Through this rod a die spring presses down a seam welder's upper wheel, with up to 3030 N in the rod while welding. Measured back from the 8 mm pin that joins it to a lever's fork, 10.2 mm wide, whose slot runs from 14 mm in front of the pin to 12 mm behind it, and with the head down, it passes through the spring (19 mm inside, 140 N/mm) and then a post with faces at 156 and 194 mm, a 12.5 mm hole in front and a 12 mm bush from 165 to 190 mm. Two round nuts, M16 x 1.5, set the spring's force; an M10 nut, 33 mm long, rests on the post's rear face as the head's lower stop, and screwing it in must raise the head to its full lift, which the rod has to end after 6.4 mm of travel. The yearly need is 60.

One turned C45 bar does four jobs along its 235 mm, so its diameters step down toward the rear.

The front 16 mm carries the force nuts and clears the spring's inside by 1.5 mm. One turn of a nut changes the spring's force by 1.5 x 140 = 210 N. This length ends in a shoulder at 149.6 mm, 6.4 mm before the post, and the shoulder stops the lift there.

Next comes a land of 11.95 mm, which slides in the bush and always has at least 20 mm in it.

The M10 tail holds the spring's force whenever the nut holds the head, at full lift up to (3030 + 140 x 6.4) / 58 = 68 N/mm². Its thread starts at 187.5 mm, 6.5 mm ahead of the nut's normal place, so the nut can draw the rod through the full lift.

The pin's end has two flats, 10 mm apart. They fit the lever's fork and keep the rod from turning with the nuts.

The model, in OpenSCAD:

```openscad
// Spring rod. Zero at its pin. The force nuts run on the fine thread, the stop nut on the tail; its shoulder ends the head's lift.

$fn = 96;

SIDES = [-1, 1];
SNUG = 0.02;
HEAD_LIFT = 3;
ROD_PIN = [36, 123];
ROD_STROKE = ROD_PIN[0] * (cos(HEAD_LIFT) - 1) + ROD_PIN[1] * sin(HEAD_LIFT);
SPRING_POST_X = [192, 230];
STOP_NUT = [48, 33];
FORCE_THREAD = [16, 1.5];
STOP_THREAD = 10;
ROD_BUSH = [12, 14, 25];
ROD_EYE = 15;
ROD_SHOULDER = SPRING_POST_X[0] - ROD_PIN[0] - round(ROD_STROKE * 10) / 10;
ROD_LAND = SPRING_POST_X[1] - ROD_PIN[0] - 9;
ROD_END = SPRING_POST_X[1] - ROD_PIN[0] + STOP_NUT[1];

start = -8;
edge = 1;
eps = 0.01;

// The stepped shaft along z, with both ends and the shoulder chamfered.
module shaft() {
    thread_r = FORCE_THREAD[0] / 2;
    land_r = (ROD_BUSH[0] - 0.05) / 2;
    tail_r = STOP_THREAD / 2;
    rotate_extrude()
        polygon([
            [0, start],
            [thread_r - edge, start],
            [thread_r, start + edge],
            [thread_r, ROD_SHOULDER - edge],
            [thread_r - edge, ROD_SHOULDER],
            [land_r, ROD_SHOULDER],
            [land_r, ROD_LAND],
            [tail_r, ROD_LAND],
            [tail_r, ROD_END - edge],
            [tail_r - edge, ROD_END],
            [0, ROD_END]
        ]);
}

difference() {
    shaft();

    // Flats on both sides of the eye
    for (side = SIDES)
        translate([side > 0 ? 5 : -8 - eps, -8 - eps, start - eps])
            cube([3 + eps, 16 + 2 * eps, ROD_EYE - start + eps]);

    // Pin hole
    rotate([0, 90, 0])
        cylinder(d = 8 - SNUG, h = 16, center = true);
}
```
